- Two of these hold the ends of a fixed gear pin in the plastic housing of a small servo.
- Pin: hardened steel, 2 mm m6, with 0.3 mm chamfers. It is slid in by hand from the gear side and reaches at least 1.8 mm into the bush.
- Housing: a blind seat in a glass-filled nylon boss, up to 5 mm across and 1.9 mm deep. The bush must stay put when the housing is opened.
- Gear: its end face turns next to the boss, 0.5 mm away. Keep 0.1 mm of that as end play, and keep the gear off the plastic.
- Load: up to 130 N sideways at stall. The pin does not turn.
- Light grease, some dust.
- 40,000 a year.

Pressed straight into nylon, a 2 mm pin would work its hole oval. A brass bush spreads the load, and free-cutting brass turns quickly from bar at this number.

- The outside is 4.2 mm, a wall of about 1.1 mm, for a 4.16 mm seat: 0.04 mm of press holds it in the housing.
- The bore is 2.01 mm, so the m6 pin still slides in by hand with almost no play. Its mouth has a 0.3 mm chamfer to find the pin.
- Allowing for both chamfers, at least 1.2 mm of pin bears fully: 130 / (2 x 1.2) = 54 MPa, which brass carries easily.
- A flange 0.4 mm thick and 5.4 mm across fills the gap but for the 0.1 mm of end play. The gear rubs on brass, and the flange sets the pressing depth.
- The body below the flange is 1.8 mm long, so it never bottoms in the 1.9 mm seat.

Bore and outside are cut in one chucking, which keeps them concentric.

The model, in FreeCAD:

```python
"""Fast bush."""

import FreeCAD as App
import Part
from FreeCAD import Vector

LEAD_IN = 0.3
FAST_PIN_D = 2
BUSH_WALL, BUSH_L, FLANGE_W, FLANGE_T = 1.1, 1.8, 0.6, 0.4
BUSH_PLAY = 0.01


def bush_d(pin_d):
    return pin_d + 2 * BUSH_WALL


def bush_profile(pin_d):
    """The outside of a bush as (radius, z), from its flange on."""
    r, length = bush_d(pin_d) / 2, FLANGE_T + BUSH_L
    return [(r + FLANGE_W, 0), (r + FLANGE_W, FLANGE_T), (r, FLANGE_T), (r, length - LEAD_IN), (r - LEAD_IN, length)]


pin_d = FAST_PIN_D

bore_r = (pin_d + BUSH_PLAY) / 2
profile = [(bore_r, LEAD_IN), (bore_r + LEAD_IN, 0), *bush_profile(pin_d), (bore_r, FLANGE_T + BUSH_L)]
points = [Vector(r, 0, z) for r, z in profile]
face = Part.Face(Part.makePolygon(points + points[:1]))

result = face.revolve(Vector(0, 0, 0), Vector(0, 0, 1), 360)
Part.show(result)
```
